A toy robot's gearbox drives each track sprocket through this shaft, at up to 192 rpm and, with the track jammed, 0.040 N m. Measured outward from the floor of the gear's 5.8 mm deep socket, it passes round 4.9 mm holes in ABS beams centred at 12 and 20 mm, carries the sprocket at 28 mm, and runs in a last 4.9 mm hole in a beam that ends at 39.9 mm, where it should finish flush; socket and sprocket have cross-shaped bores for a shaft 4.7 mm over the tips with 1.8 mm arms, 0.06 mm tight. A child pushes it in and pulls it out by hand, it runs dry indoors, and the yearly need is 120,000.

The shaft has to drive through its shape, run dry in plastic holes and come out by hand. Acetal does all three. A steel shaft would be stronger than needed and would wear the ABS holes with its edges.

The section is the full cross over the whole length, so the child can put it in either way round. It has 0.1 mm of play all round in the 4.9 mm holes. At 39.8 mm long it clears the socket floor by 0.1 mm and ends flush with the outer beam. Both tips have a 0.4 mm chamfer to find the bores.

In a jam, 40 N mm x 1.8 mm / 14.8 mm⁴ gives about 5 MPa of shear in the arms, well within acetal's strength. I mould it lying down, with the parting along one pair of arms, so the length needs no draft and the grip is the same everywhere.

The part in CadQuery (millimetres):

```python
"""Axle 5, along X. x = 0 is its middle, 20 mm out from the floor of the gear's socket."""

import cadquery as cq

U = 8
GAP = 0.2  # between neighbouring blocks
AXLE = 4.7
AXLE_ARM = 1.8


def cross(length):
    """A bar along X with the section of a cross axle."""
    return cq.Workplane("XY").box(length, U, AXLE_ARM).union(
        cq.Workplane("XY").box(length, AXLE_ARM, U)
    )


def axle(start, end):
    """A cross axle from x = start to end, its tips chamfered."""
    shaft = (
        cq.Workplane("YZ", origin=(start, 0, 0))
        .circle(AXLE / 2)
        .extrude(end - start)
        .faces("<X or >X")
        .edges()
        .chamfer(0.4)
    )
    return shaft.intersect(cross(end - start).translate(((start + end) / 2, 0, 0)))


units = 5

result = axle(-(units * U - GAP) / 2, (units * U - GAP) / 2)
```
